- Glassy inlay on top of the sight of a toy robot's arm gun; there is no lamp behind it.
- Lies in a pocket 0.6 mm deep. At its floor the pocket is 0.1 mm larger all round than this outline: 11 mm wide at one end, 10 mm wide 15 mm along, then tapering to 5.2 mm at 21 mm. The outline's corners are rounded by 1 mm at both ends, and by 2 mm where the taper begins.
- The pocket's sides lean outward by 10°.
- It should catch the light from the side and from above.
- Knocked against furniture, and handled with sticky fingers.
- One per toy, 100,000 a year.

With no lamp behind it, the inlay has to work by its edges. I make it 1.8 mm thick, so 1.2 mm stands out of the pocket, and lean its sides inward by 12°. That bevel catches light from the side and gives the mould its draft. It does not blunt the top: left plain, the rim would be a sharp edge of 102°, 1.2 mm proud of the sight, where furniture and fingers meet it. So I round it by 0.5 mm all round, which leaves 0.8 mm of the bevel in sight below the round.

Clear blue polycarbonate is tough enough for the knocks and keeps its colour through scratches. The corners are rounded by 1 to 2 mm. The outline leaves 0.1 mm for cement round the foot.

It is injection moulded flat, in one direction, and gated on its edge near the foot. The gate's stub is cut flush, as the pocket leaves only 0.1 mm there.

The model, in build123d:

```python
"""Sight lens.

z = 0 is the sight's face, so the foot, on the pocket's floor, is at z = -0.6. The wide end is at y = -2.2, the narrow one at y = -23.2.
"""

import math
from build123d import *

SIGHT_SIDE = [(-20, -18), (-31, -21), (-35, -36.5), (-38.5, -64, 2), (-35.5, -89, 2), (-28.5, -99), (-20, -99)]
SIGHT_LENS = [(2.6, -88, 1), (5, -82, 2), (5.5, -67, 1)]


def slope(degrees):
    return math.tan(math.radians(degrees))


def flip(points, way=-1):
    return [(way * p[0], *p[1:]) for p in points]


def both(half):
    """A symmetric outline from its right half."""
    points = [*half, *flip(p for p in half[::-1] if p[0])]
    return [p for k, p in enumerate(points) if p[0] or p[1] != points[k - 1][1]]


def corners(points):
    """Each corner of an outline, the ways into and out of it, how far it bends, and its radius."""
    at = [Vector(p[0], p[1]) for p in points]
    ways = [(b - a).normalized() for a, b in zip(at, at[1:] + at[:1])]
    return [(at[k], ways[k - 1], ways[k], math.atan2(ways[k - 1].cross(ways[k]).Z, ways[k - 1].dot(ways[k])), (*p, 0)[2]) for k, p in enumerate(points)]


def grown(points, by):
    """The outline moved outward all round."""
    turn, out = math.copysign(1, sum(c[3] for c in corners(points))), []
    for at, come, go, bend, r in corners(points):
        at += Vector((come + go).Y, -(come + go).X).normalized() * (turn * by / math.cos(bend / 2))
        out.append((at.X, at.Y, r and max(r + by * math.copysign(1, bend * turn), 0.15)))
    return out


def outline(points, height=0.0):
    """A closed wire through corners (u, v, radius)."""
    ends, edges = [], []
    for at, come, go, bend, r in corners(points):
        at, reach = at + Vector(0, 0, height), r * math.tan(abs(bend) / 2)
        ends.append((at - come * reach, r and at + (go - come).normalized() * (r / math.cos(bend / 2) - r), at + go * reach, r))
    for (a, middle, b, r), following in zip(ends, ends[1:] + ends[:1]):
        edges += [Edge.make_three_point_arc(a, middle, b)] if r else []
        edges.append(Edge.make_line(b, following[0]))
    return Wire(edges)


def slab(plane, points, root, tip, draft=1.0):
    """An outline raised from height root to tip; it narrows by the draft on the way."""
    if not draft:
        return Solid.extrude(Face(outline(points, root)), (0, 0, tip - root)).moved(plane.location)
    return Solid.make_loft([outline(points, root), outline(grown(points, -abs(tip - root) * slope(draft)), tip)], True).moved(plane.location)


def sight_lens_plane():
    (y0, z0, _), (y1, z1, _) = SIGHT_SIDE[3:5]
    return Plane((0, y0, z0), (1, 0, 0), (0, z1 - z0, y0 - y1))


def sight_lens_shape(grow, root, tip, draft):
    return slab(sight_lens_plane(), grown([(u, v - SIGHT_SIDE[3][1] + 0.8, r) for u, v, r in both(SIGHT_LENS)], grow), root, tip, draft)


with BuildPart() as lens:
    add(sight_lens_shape(0, -0.6, 1.2, 12).moved(sight_lens_plane().location.inverse()))
    fillet(lens.faces().sort_by(Axis.Z)[-1].edges(), 0.5)  # the top rim, which furniture and fingers meet

result = lens.part
```
